- Left pivot of a robot's tilting wrist. A fast cross shaft also runs through it, at up to 6,000 rpm.
- Datum: the wrist's middle plane; distances run outward.
- Tilting housing: face at 39 mm, with a 27 mm bore from 26 to 39 and six M3 threads on a 40 mm circle.
- Pivot bearing: 50 × 65 × 7, from 41 to 48. Its inner ring sits tight on this part.
- Cross shaft bearings: two of 12 × 21 × 5, at 27 to 32 and 43 to 48. Their outer rings must slide, with slight end float.
- Shaft seal: 12 × 19 × 5, between those two bearings.
- Inside is grease under slight pressure; outside is a dry belt. A pulley starts at 52.
- Load: 12.5 kg of wrist and payload, 123 N at rest.
- 1,500 a year.

Three bearings and a seal share 21 mm of length, so everything sits on one turned piece and runs true to one axis. C45 holds the tight inner ring at any temperature and is stiff where the wall is only 3 mm.

Outside, a 26.96 mm pilot enters the housing, a 53 mm collar from 39 to 41 sets the pivot bearing's place, and a 50.015 mm seat grips its ring. Inside, each small bearing has a 21.025 mm seat, 5.05 deep, which lets it slide and gives 0.1 mm of float in all. The seal is pressed into 19 mm, against a step at 38 that keeps the grease from pushing it out.

An O-ring groove round the pilot shuts the other way out. It lies over the seal's bore, where 2.4 mm of wall is left under it. Six 3.4 mm holes run through collar and bearing seat, so the screws go in from outside. The steel is oiled.

CAD program (CadQuery, mm):

```python
"""Bearing carrier."""

import cadquery as cq

LEAD = 0.5  # lead-in on seats and spigots
FIT = 0.04  # off the diameter of a pilot
SLIDE = 0.025  # play of the ring of a bearing that slides
GRIP = 0.015
GAP = 1  # between two links
CLEAR = {3: 3.4, 4: 4.5, 5: 5.5, 6: 6.6, 8: 9}

O_RING_SUNK = 1.6
O_RING_ROOM = 2.7
FORK_HALF = 40
WRIST_SIDE = 48
CARRIER_SCREWS = (40, 6)  # bolt circle, count
BEARING_5, BEARING_6, CARRIER_PILOT, CARRIER_END = (50, 65, 7), (12, 21, 5), 27, 27
SEAL_6 = (12, 19, 5)
SEAL_6_BACK = 38
CARRIER_RING_AT = 34.5
TILT_HALF = FORK_HALF - GAP


def broken(rows, way, edge):
    """The profile of rows of (diameter, start, end), with its edges broken; way is 1 outside and -1 in a bore."""
    corners = [(d / 2, z) for d, *levels in rows for z in levels]
    beyond = corners[0][0] - way * 9, corners[-1][0] - way * 9
    radii, profile = [beyond[0], *[r for r, _ in corners], beyond[1]], []
    for k, (r, z) in enumerate(corners):
        step = way * (r - radii[k + 2 if k % 2 else k])
        size = min(edge, step / 3)
        if step <= 0:
            profile.append((r, z))
        elif k % 2:
            profile += [(r, z - size), (r - way * size, z)]
        else:
            profile += [(r - way * size, z), (r, z + size)]
    return profile


def make_bearing_carrier():
    """The left trunnion of the tilt unit; z runs outward from the wrist's middle plane. The cross shaft's bearings slide in it, with 0.1 of end float,
    and its seal is pressed against a step between them."""
    seat, wide = BEARING_6[1] + SLIDE, BEARING_6[2] + 0.05
    inner, step = WRIST_SIDE - BEARING_5[2], SEAL_6_BACK + 2
    outside = [
        (CARRIER_PILOT - FIT, CARRIER_END, TILT_HALF),
        (BEARING_5[0] + 3, TILT_HALF, inner),
        (BEARING_5[0] + GRIP, inner, WRIST_SIDE),
    ]
    bore = [
        (seat, CARRIER_END, CARRIER_END + wide),
        (SEAL_6[1], CARRIER_END + wide, SEAL_6_BACK),
        (SEAL_6[1] - 3, SEAL_6_BACK, step),
        (SEAL_6[1], step, WRIST_SIDE - wide),
        (seat, WRIST_SIDE - wide, WRIST_SIDE),
    ]
    carrier = (
        cq.Workplane("XZ")
        .polyline(broken(outside, 1, LEAD) + broken(bore, -1, LEAD)[::-1])
        .close()
        .revolve(360, (0, 0, 0), (0, 1, 0))
    )

    # The O-ring's groove round the spigot
    floor = CARRIER_PILOT - 2 * O_RING_SUNK
    groove = (
        cq.Workplane("XY")
        .workplane(offset=CARRIER_RING_AT - O_RING_ROOM / 2)
        .circle(floor / 2 + 2 * O_RING_SUNK)
        .circle(floor / 2)
        .extrude(O_RING_ROOM)
    )

    circle, count = CARRIER_SCREWS
    screws = (
        cq.Workplane("XY")
        .workplane(offset=TILT_HALF - 1)
        .polarArray(circle / 2, 0, 360, count)
        .circle(CLEAR[3] / 2)
        .extrude(WRIST_SIDE - TILT_HALF + 2)
    )
    return carrier.cut(groove).cut(screws)


result = make_bearing_carrier()
```
